- Small all-moving control surface beside a drone's nose, one on each side.
- Should give about 1.2 N of control force at 36 m/s, and stand 2.7 N at 44 m/s.
- Turns ±20 degrees on a servo with a peak of 0.22 N m.
- Datum: the body's centreline, measured outward along the shaft.
- Shaft: 4 across, ending at 100.5, with a flat 1.5 from its axis from 82 outward.
- Body flank at 79; the packing case allows 165.
- Sun, dust and handling. 120 a year.

Servo load depends mostly on where the shaft crosses the chord. The surface has a 33 chord and is swept back 14 over its 68 span. At mid-span the shaft lies 8.5 behind the leading edge, or 26% of the chord. That is close to the centre of lift, so the torque stays low.

The area is 22 cm², so 1.2 N at 36 m/s needs a lift coefficient of about 0.67.

I sinter it flat in PA12 and paint it. The root starts at 80, 1 clear of the body. A D-shaped socket reaches to 101 and keys on the shaft's flat, so glue alone does not carry the torque.

Beyond the shaft the section is hollow, with skins of about 0.9. The tip is open, so loose powder comes out. The section has no camber, and one part serves both sides.

The model, in CadQuery:

```python
"""Canard."""

import cadquery as cq

FOIL = (0.3, 0.64, 0.3, 0.72)
BOND = 0.1
CANARD = [(80, 15.5, 33, 6.4), (148, 1.5, 33, 4.4)]
CANARD_ROOM = [(104, 10.5, 33, 5.7), CANARD[1]]  # hollow beyond the shaft, and open at the tip
SHAFT_D, SHAFT_X, SHAFT_FLAT, SHAFT_FLATS = 4, (58.5, 100.5), 1.5, (62.5, 82)  # its flats run from the ends to here


def foil(x, lead, chord, thick):
    """A section across x, its nose toward +y."""
    peak, nose, shoulder, waist = FOIL
    crest, edge = thick / 2, 0.06 * thick
    front = [(0, 0), (0, nose), (peak * (1 - nose), 1), (peak, 1)]
    back = [(peak, 1), (peak + shoulder * (1 - peak), 1), (waist, 0.59), (1, 0)]
    front = [(lead - chord * c, t * crest) for c, t in front]
    back = [(lead - chord * c, edge + t * (crest - edge)) for c, t in back]
    return (
        cq.Workplane("YZ", origin=(x, 0, 0))
        .bezier(front)
        .bezier(back)
        .lineTo(lead - chord, -edge)
        .bezier([(y, -z) for y, z in reversed(back)])
        .bezier([(y, -z) for y, z in reversed(front)])
        .wire()
        .val()
    )


def loft(rows):
    """A solid through the sections."""
    return cq.Workplane(obj=cq.Solid.makeLoft([foil(*row) for row in rows]))


# the socket is keyed by the shaft's flat
socket = (
    cq.Workplane("YZ", origin=(SHAFT_X[1] + 0.5, 0, 0))
    .circle((SHAFT_D + BOND) / 2)
    .extrude(-30)
    .cut(
        cq.Workplane("XY", origin=(SHAFT_FLATS[1] + 0.5, SHAFT_FLAT + BOND, -5))
        .box(30, 5, 10, centered=False)
    )
)

room = loft([(x, lead - 1.2, 0.78 * chord, thick - 1.8) for x, lead, chord, thick in CANARD_ROOM])

result = loft(CANARD).cut(socket).cut(room)
```
